- End stop for the carriage of a linear stage. Two work side by side at each end, and a pair should absorb 20 J at no more than 5 kN.
- Datum: the end plate's face. The carriage's flat end arrives square, and first touches 16 mm from that face.
- It must stop within 11 mm of travel, or the motor's coil hits the plate.
- Held by an M3 button screw, head Ø5.7 × 1.65, through a steel sleeve: body Ø5 × 3.5, head Ø6 × 1.
- The foot must stay within Ø16, beside a recess in the plate.
- Indoors, with some guide grease about.
- 2,400 a year.

Each buffer has to take 10 J. Rubber squeezed to half its height stiffens steeply: with a shear modulus G of some 7 MPa, a section A of 124 mm² and r for the height left over the free height, the force is G × A × (1/r² − r) and the energy ½ × G × A × 16 × (r² + 2/r − 3). That makes 10 J at r = 0.474, after 8.4 mm, with 3.45 kN. A pair then pushes with 6.9 kN, 1.9 kN over the limit, so the buffer must not be made as drawn. It has to be 26 long, with its bore 22 deep: 10 J then takes 11.5 mm and 2.3 kN, or 4.6 kN a pair. The carriage will touch 10 mm sooner, which leaves 21 mm before the coil hits, and its limit switches must be set 6 mm further in to trip first. These are estimates for hard nitrile rubber of 90 Shore A, to be confirmed on first samples, as is that the longer body doesn't fold sideways. Nitrile also stands the grease.

The body is Ø14 × 16. Its bore is only 6.2, just enough for the sleeve's head, which leaves a wall of 3.9 that should bulge before it folds. The floor is 4 thick and the sleeve's body 3.5 long, so the sleeve's head nips the rubber by 0.5 while the screw clamps steel. The floor's hole of 4.8 grips the Ø5 sleeve.

The screw's head ends 6.15 from the plate, so 9.85 of travel is left before metal meets metal, inside the 11 allowed. A plain round shape with an open bore comes out of a simple mould.

The part in build123d (millimetres):

```python
"""Buffer. 90 Shore A. A pair takes 20 J (1.8 m/s with 10 kg, or the bare carriage at full speed) in some 8.4 mm, but at 6.9 kN, over the 5 kN allowed.
The screws' heads lie 9.85 deep, and even there the coil's nose is 1.15 clear of the plate."""

from build123d import *

BUFFER_D = 14
BUFFER_L = 16
BUFFER_FLOOR = 4
BUFFER_HOLE = 4.8
BUFFER_BORE = 6.2
STANDING, HANGING = (Align.CENTER, Align.CENTER, Align.MIN), (Align.CENTER, Align.CENTER, Align.MAX)


def bore(d, depth):
    Cylinder(d / 2, depth, align=HANGING, mode=Mode.SUBTRACT)


with BuildPart() as buffer:
    Cylinder(BUFFER_D / 2, BUFFER_L, align=STANDING)
    fillet(buffer.edges().sort_by(Axis.Z)[-1], 1)
    with Locations((0, 0, BUFFER_L)):
        bore(BUFFER_BORE, BUFFER_L - BUFFER_FLOOR)
        bore(BUFFER_HOLE, BUFFER_L)

result = buffer.part
```
